A walking robot's leg turns about a vertical axis under the torso's floor tray. A servo above the tray drives it through a horn. This part guides the horn and takes the leg's thrust, and keeps its tilting moment off the servo's own bearing. Sizes are in mm, from the turning axis and the tray's underside.

- Tray: aluminium, 1.2 thick, with a 19 mm hole. Nothing may stand above its top face.
- Horn: 16 diameter, passing through the hole and ending 1.55 below the tray.
- Servo bolts: two pan heads, 4 wide and 1.6 high, under the tray at (−8.5,±8.5).
- Leg bracket: flat aluminium top, 30 diameter, shimmed to run 0.05–0.1 below this part.
- Loads: 21 N upward, and 1.37 N·m of tilt.
- It must not turn with the leg, and must run without regular greasing.
- Six a year.

Acetal slides well on aluminium and turns cleanly to size, so I turn the washer from bar; six a year suit a lathe.

The outside diameter is 30 mm, as wide as the bracket's top. Tilt then presses with 1.37 / 0.015 = 91 N at the rim. The flange is 2 mm thick, which keeps the 1.6 mm bolt heads 0.4 mm behind the running face.

A collar of 18.95 mm centres the washer in the tray's 19 mm hole. It is 1.1 mm high, so it stays below the tray's top. The horn runs in a 16.1 mm bore whose mouth is chamfered by 0.3 mm. Turning bore and collar in one set-up keeps horn and tray concentric.

Two drilled 4.4 mm holes drop over the bolt heads and stop the washer from turning. Steady thrust is spread over about 450 mm², under 0.05 MPa.

The model, in CadQuery:

```python
"""Thrust washer. The hip yaw's bearing: the horn runs in its bore and the bracket on its face, with 0.05 to 0.1 of play. Its collar sits in the tray, and two bolt heads key it. z = 0 is the running face, 2 below the tray's underside; the collar points up."""

import cadquery as cq

SERVO_L = 41
NOSE = 10.5
SERVO_MID = SERVO_L / 2 - NOSE
CORNER_PITCH_L, CORNER_PITCH_W = 37, 17  # Kondo KRS-2500 case holes, M2
CORNERS = [(SERVO_MID + i * CORNER_PITCH_L / 2, j * CORNER_PITCH_W / 2) for i in (-1, 1) for j in (-1, 1)]
HORN_D = 16
HORN_BORE = HORN_D + 0.1  # where a horn's rim runs or is centred
HORN_EDGE = 0.3
THRUST_T = 2
THRUST_D = 30
COLLAR_H = 1.1
COLLAR_HOLE = 19
COLLAR_PLAY = 0.05
HEAD_HOLE_M2 = 4.4


bore, collar = HORN_BORE / 2, (COLLAR_HOLE - COLLAR_PLAY) / 2
head_holes = cq.Workplane("XY").pushPoints(CORNERS[:2]).circle(HEAD_HOLE_M2 / 2).extrude(THRUST_T)
washer = (
    cq.Workplane("XZ")
    .polyline([
        (bore + HORN_EDGE, 0),
        (THRUST_D / 2, 0),
        (THRUST_D / 2, THRUST_T),
        (collar, THRUST_T),
        (collar, THRUST_T + COLLAR_H - HORN_EDGE),
        (collar - HORN_EDGE, THRUST_T + COLLAR_H),
        (bore, THRUST_T + COLLAR_H),
        (bore, HORN_EDGE),
    ])
    .close()
    .revolve(360, (0, 0, 0), (0, 1, 0))
    .cut(head_holes)
)

result = washer
```
